When someone pushes on the output shaft of this small motor, the shaft must not slide back through its front bearing. A ring on the shaft, just ahead of the bearing, has to prevent that, and keep dust out of the boss it turns in.

- Shaft: 6.005 mm under the ring, 5.995 mm ahead of it, with no groove or thread. The ring comes on from the free end.
- Room along the shaft: 3 mm, from the bearing's inner ring to the front of the boss.
- The bearing's inner ring is 10.2 mm across; its shield, just outside that, must not be touched.
- The boss has a fixed 11 mm hole.
- Push: 40 N. Speed: up to 5,000 rpm.
- Yearly need: 20,000.

With no groove to hold it, the ring is bonded, and its bore of 6.03 mm leaves a thin, even glue line on the 6.005 mm shaft. About 2 mm of the length is bonded fully between the chamfers: π x 6 x 2 = 38 mm², so 40 N gives only 1.1 MPa.

The outside is 10.6 mm, which leaves a gap of 0.2 mm to the boss, and the gap is filled with bearing grease. A 10 mm ring would leave an open gap of 0.5 mm: that stops chips, but dust finer than 0.1 mm gets through to the bearing's shield. The grease catches this dust. It is worked in from the front, and only once the glue has cured, because it would spoil the bond. The full 3 mm of length makes the gap as long as the boss allows.

Chamfers of 0.5 mm bring the end faces down to 9.6 mm. That stays within the bearing's 10.2 mm inner ring, so the ring pushes on turning metal only. Where the shield begins, the chamfer already stands 0.3 mm off the bearing's face.

It is a plain bush turned from free-cutting brass bar. Both ends have the same 0.5 mm chamfers, so it can go on either way round.

The model, in CadQuery:

```python
"""Shaft ring. Bonded against the front bearing's inner ring; it narrows the gap in the boss to 0.2 mm, which grease fills."""

import cadquery as cq

BOSS_H = 2
FRONT_BEARING_Z = 1
SHAFT_RING_D = 10.6
SHAFT_RING_EDGE = 0.5  # keeps the end faces within the bearing's inner ring, clear of its shield
SHAFT_RING_BORE = 6.03  # slides over the output end and is bonded
SHAFT_RING_L = BOSS_H + FRONT_BEARING_Z

result = (
    cq.Workplane("XY")
    .circle(SHAFT_RING_D / 2)
    .circle(SHAFT_RING_BORE / 2)
    .extrude(SHAFT_RING_L)
    .faces("<Z or >Z")
    .edges()
    .chamfer(SHAFT_RING_EDGE)
)
```
